The vacuum line from our turbopump to its backing pump needs a place for a pressure gauge. Please design the straight pipe that the gauge's branch stands on.

Measure in mm from the face towards the turbopump. There it meets a KF25 flange with a Ø23 bore, and has to take the standard centring ring and hinged clamp. At 70 the cuff of a bellows begins, 316L stainless steel, Ø34 outside and Ø23 inside. At 40 the gauge's branch rises at right angles. It is a stainless tube, Ø20 outside and Ø16 inside, with its end shaped to sit on a Ø28 pipe.

Under vacuum the bellows pulls with 0.1 MPa × 638 mm² = 64 N; the gauge weighs 130 g. Hydrogen, nitrogen, argon and some oil vapour pass at room temperature, and nothing may leak. Plan for 100 a year.

Leak-tightness decides this pipe, not strength: 64 N on the roughly 157 mm² of wall left beside the branch opening is 0.4 MPa. So flange and neck are turned in one piece from 304 bar. That saves a weld right behind the seal face, and 304 can be TIG welded to both the branch and the 316L cuff.

The flange follows KF25: Ø40, a 3 mm rim, a 15° back for the clamp, and a recess of Ø26.2 × 2.5 mm for the centring ring. The neck is Ø28, which fits the branch's shaped end. Its Ø23 bore matches those of the flange and the cuff at its ends.

That leaves a 2.5 mm wall, close to the branch's 2 mm, so both edges melt evenly. The opening for the gauge is Ø16, as wide as the branch's bore, and passes through one wall only. At 70 mm the neck ends square against the cuff, whose face stands out 3 mm all round as a ledge for the weld.

CAD program (build123d, mm):

```python
"""Foreline tee."""

from math import radians, tan
from build123d import *

KF = {16: (30, 17.2), 25: (40, 26.2), 40: (55, 41.2)}  # ISO 2861 flanges: outside, recess
KF_TUBE = {16: 20, 25: 28, 40: 43}
KF_RIM = 3
KF_RECESS = 2.5
KF_TAPER = 15
BORE_16 = 16
BORE_25 = 23
TEE_L = 70
TEE_BRANCH = 40
CUT = Mode.SUBTRACT
UP = (Align.CENTER, Align.CENTER, Align.MIN)
WAYS = {"+x": ((0, 1, 0), (1, 0, 0)), "-x": ((0, -1, 0), (-1, 0, 0)), "+y": ((-1, 0, 0), (0, 1, 0)),
        "-y": ((1, 0, 0), (0, -1, 0)), "+z": ((1, 0, 0), (0, 0, 1)), "-z": ((1, 0, 0), (0, 0, -1))}
HERE = [Location()]


def spot(x=0, y=0, z=0, way="+z"):
    """A place whose z points along way; on upright faces its y points up."""
    return Location(Plane((x, y, z), *WAYS[way]))


def on(frames, places):
    """Each of the places, taken in each of the frames."""
    frames = frames if isinstance(frames, list) else [frames]
    return [f * p for f in frames for p in (places if isinstance(places, list) else [places])]


def rod(d, z0, z1, at=HERE, mode=Mode.ADD):
    with Locations(*on(at, Pos(0, 0, z0))):
        Cylinder(d / 2, z1 - z0, align=UP, mode=mode)


def bore(d, z0, z1, at=HERE):
    rod(d, z0, z1, at, CUT)


def outline_of(points):
    """A face through points (u, v), or (u, v, radius) for a rounded corner."""
    with BuildSketch() as outline:
        with BuildLine():
            Polyline(*[p[:2] for p in points], close=True)
        make_face()
        for u, v, radius in (p for p in points if len(p) == 3):
            fillet(outline.vertices().sort_by_distance((u, v, 0))[0], radius)
    return outline.face()


def turned(points, at=HERE, mode=Mode.ADD):
    """Revolves the profile (diameter, z) about z."""
    profile = Plane.XZ * outline_of([(p[0] / 2, *p[1:]) for p in points])
    with Locations(*on(at, HERE)):
        add(Solid.revolve(profile, 360, Axis.Z), mode=mode)


def kf_flange(size, inside, length, at=HERE):
    """A KF flange with its face at z = 0, on a neck that runs down to -length."""
    (outside, recess), neck = KF[size], KF_TUBE[size]
    root = KF_RIM + (outside - neck) / 2 * tan(radians(KF_TAPER))
    turned([(inside, -length), (neck, -length), (neck, -root), (outside, -KF_RIM), (outside, 0), (recess, 0),
            (recess, -KF_RECESS), (inside, -KF_RECESS)], at)


with BuildPart() as p:
    kf_flange(25, BORE_25, TEE_L)  # KF25
    bore(BORE_16, 0, 20, spot(z=-TEE_BRANCH, way="+y"))

result = p.part
```
